This frame surrounds an incubator's chamber mouth, 643 x 700 mm with 30 mm corners, centred 500 mm above the floor, and holds a silicone gasket that needs an opening 4.5 mm larger all round. Positions are x/z from the cabinet's middle and the floor: it fills x ±384, z 100 to 904, takes M5 chamber bolts at ±349/132 and ±349/868, M4 screws for a 6.1 kg glass door at x -349, z 249.5, 286.5, 713.5 and 750.5, and M4 screws for its strike at 341/485 and 341/545. A 17 kg steel door hangs on the left through the 1 mm side panel, by M5 screws 17 mm behind the front at z 109, 149, 812 and 852, with leaves that end 35 mm behind the front and a pull of 17 x 9.81 x 392 / 703 = 93 N at the upper hinge; its magnetic gasket lands on a 748 x 784 mm track centred at z 502. Each side panel is fixed to the frame by two 4.2 mm sheet-metal screws, 17 mm behind the front at z 477.5 and 893. Plan for 2,000 a year in humid air.

The magnetic gasket decides the material: it must find magnetic steel, which rules out 304 stainless. DC01 with powder coat holds the magnet and stands the humid air. Laser and brake make it without a tool.

The sheet is 1.5 mm, over three times as stiff as 1 mm where two doors pull on it. The opening is 652 x 709 mm with 34.5 mm corners, which follows the mouth at the gasket's 4.5 mm.

The side flanges are 36 mm deep, so they back the whole hinge leaf. They run right down to the sill, because the lowest hinge nut sits only 9 mm above it; a usual corner relief would put an edge 6 mm from the centre of a nut that is pressed in. Top and bottom flanges are 20 mm deep.

Hinge and glass screws get 6.4 and 5.4 mm holes for clinch nuts, since nobody can hold a loose nut behind a closed jacket. The same hinge holes are repeated on the right.

CAD program (OpenSCAD, mm):

```openscad
// Front plate.

$fn = 96;
eps = 0.01;

HALF = 385;
HEIGHT = 905;
SILL_Z = 100;
SHEET = 1;
PLATE = 1.5;
POST_FLANGE = 36;
END_FLANGE = 20;
INSIDE = HALF - SHEET;
PILOT = 3.3;
CLINCH_M4 = 5.4;
CLINCH_M5 = 6.4;
MOUNT_D = 5.5;
CHAMBER_X = 321.5;
CHAMBER_H = 700;
CHAMBER_Z = 500;
CORNER = 30;
GASKET_SEAT = 4.5;
MOUNT_X = 349;
MOUNT_Z = 368;
GLASS_HINGE_Z = [CHAMBER_Z - 232, CHAMBER_Z + 232];
GLASS_LEAF_X = 349;
GLASS_LEAF_Z = 18.5;
KNOB_Z = 515;
STRIKE_X = 341;
STRIKE_SCREWS = 30;
DOOR_Z = 50;
DOOR_MID = (DOOR_Z + HEIGHT) / 2;
PIVOT_Y = -5;
HINGE_Z = [129, 832];
HINGE_REACH = 22;
HINGE_SCREWS = 20;
SIDES = [-1, 1];

SIDE_Y = PIVOT_Y + HINGE_REACH;
HINGE_ROWS = [for (z = HINGE_Z, s = SIDES) z + s * HINGE_SCREWS];

// [y, z] on both sides
SIDE_SCREWS = [[SIDE_Y, HEIGHT - 12], [SIDE_Y, DOOR_MID]];
POST_SCREWS = [for (z = HINGE_ROWS) [SIDE_Y, z]];

// [x, z] on the front
MOUNT_SCREWS = [for (sx = SIDES, s = SIDES) [sx * MOUNT_X, CHAMBER_Z + s * MOUNT_Z]];
GLASS_LEAF_SCREWS = [for (sx = SIDES, z = GLASS_HINGE_Z, s = SIDES) [sx * GLASS_LEAF_X, z + s * GLASS_LEAF_Z]];
STRIKE_HOLES = [for (s = SIDES) [STRIKE_X, KNOB_Z + s * STRIKE_SCREWS]];


module drill_sides(spots, d, depth = 6) {
    for (s = SIDES, p = spots)
        translate([s * HALF, p[0], p[1]])
            rotate([0, -90 * s, 0])
                cylinder(h = depth, d = d);
}

module drill_front(spots, d, depth = 6) {
    for (p = spots)
        translate([p[0], -eps, p[1]])
            rotate([-90, 0, 0])
                cylinder(h = depth + eps, d = d);
}

// A rectangle from y0 to y1 with its two lower corners rounded.
module trough(half, y0, y1, r) {
    hull() {
        for (s = SIDES)
            translate([s * (half - r), y0 + r])
                circle(r);
        translate([-half, y0 + r])
            square([2 * half, y1 - y0 - r]);
    }
}

// Section of a bent channel; t is also the inside radius.
module channel(half, reach, t) {
    difference() {
        trough(half, 0, reach, 2 * t);
        trough(half - t, t, reach + 1, t);
    }
}

// An upright pan with its outer face at y = 0; its flanges reach to y = sides and y = ends.
module pan_flanges(x, z0, z1, sides, ends, t) {
    translate([0, 0, z0 + 2 * t])
        linear_extrude(z1 - z0 - 4 * t)
            channel(x, sides, t);
    translate([0, 0, (z0 + z1) / 2])
        rotate([0, -90, 0])
            linear_extrude(2 * (x - 2 * t), center = true)
                channel((z1 - z0) / 2, ends, t);
}

difference() {
    union() {
        pan_flanges(INSIDE, SILL_Z, HEIGHT - SHEET, POST_FLANGE, END_FLANGE, PLATE);
        // the side flanges run down to the sill, round the lowest clinch nuts
        for (x = [-INSIDE, INSIDE - PLATE])
            translate([x, 2 * PLATE, SILL_Z])
                cube([PLATE, POST_FLANGE - 2 * PLATE, 2 * PLATE + eps]);
    }
    translate([0, PLATE + eps, CHAMBER_Z])
        rotate([90, 0, 0])
            linear_extrude(PLATE + 2 * eps)
                offset(r = CORNER + GASKET_SEAT)
                    square([2 * (CHAMBER_X - CORNER), CHAMBER_H - 2 * CORNER], center = true);
    drill_sides(SIDE_SCREWS, PILOT);
    drill_sides(POST_SCREWS, CLINCH_M5);
    drill_front(concat(GLASS_LEAF_SCREWS, STRIKE_HOLES), CLINCH_M4);
    drill_front(MOUNT_SCREWS, MOUNT_D);
}
```
